- Contact on the underside of a robot vacuum, through which its dock charges it.
- Datum: the pad's centre on the chassis' underside, x across, y forward.
- The chassis floor is ABS, 2.5 mm thick, with two slots through it, each 4.2 mm in x and 1.2 mm in y, at y ±5.8 mm.
- A sprung dock contact presses up with 1 to 2 N. It lands within ±6 mm in x and ±3 mm in y, and wipes as the robot drives on.
- 19 V, 0.6 A. One wire is soldered on from above the floor.
- It passes over carpet, grit and damp floors, and must not catch or come loose.
- 120,000 a year, two for each robot.

At this number a progressive die makes the pad in one piece with its own fixings. Brass C260 bends tightly, solders and conducts. Nickel plating keeps the face bright under damp and wiping.

The face is 15 × 9 mm, which leaves 1.5 mm beyond the contact's furthest landing point on every side. Sheet of 0.38 mm stands so little below the floor that carpet slides past, and the corners are rounded.

A leg 4 mm wide rises from the middle of each long edge, passes through its slot and is folded inward on top of the floor. About 3 mm of flat tab then clamps the plastic from above, without screws or heat. The inside bend radius is 0.4 mm, about the sheet's thickness. A leg's section of 4 × 0.38 = 1.5 mm² carries 0.6 A without warming. The wire is soldered to the last 2 mm of one leg, on its outer side, while the leg still stands upright; it is folded once the joint is cold. Solder melts near 220 °C and ABS softens near 100 °C, so an iron on a folded tab would sink it into the floor and slacken the clamp.

CAD program (CadQuery, mm):

```python
"""Charging pad. Origin on its back; two legs go up through the floor and are folded over on it."""

import math
import cadquery as cq

FLOOR_Z = 15
FLOOR_TOP = 17.5
PAD_W = 15
PAD_L = 12
PAD_T = 0.38
PAD_BEND = 0.4
PAD_LEG_W = 4
PAD_LEG_H = 6

half, floor = PAD_L / 2, FLOOR_TOP - FLOOR_Z
tab = PAD_LEG_H - (floor - PAD_BEND) - math.pi / 2 * (PAD_BEND + PAD_T / 2)
gap = half - PAD_T - PAD_BEND - tab

outer = (
    cq.Workplane("XY", origin=(0, 0, -PAD_T))
    .box(PAD_LEG_W, PAD_L, floor + 2 * PAD_T, centered=(True, True, False))
    .edges("|X")
    .fillet(PAD_BEND + PAD_T)
)
inner = (
    cq.Workplane("XY")
    .box(PAD_LEG_W, PAD_L - 2 * PAD_T, floor, centered=(True, True, False))
    .edges("|X")
    .fillet(PAD_BEND)
)
opening = cq.Workplane("XY", origin=(0, 0, 1)).box(
    PAD_LEG_W, 2 * gap, PAD_L - 1, centered=(True, True, False)
)
legs = outer.cut(inner).cut(opening)

pad = (
    cq.Workplane("XY", origin=(0, 0, -PAD_T))
    .box(PAD_W, PAD_L - 3, PAD_T, centered=(True, True, False))
    .edges("|Z")
    .fillet(1.5)
)

result = legs.union(pad)
```
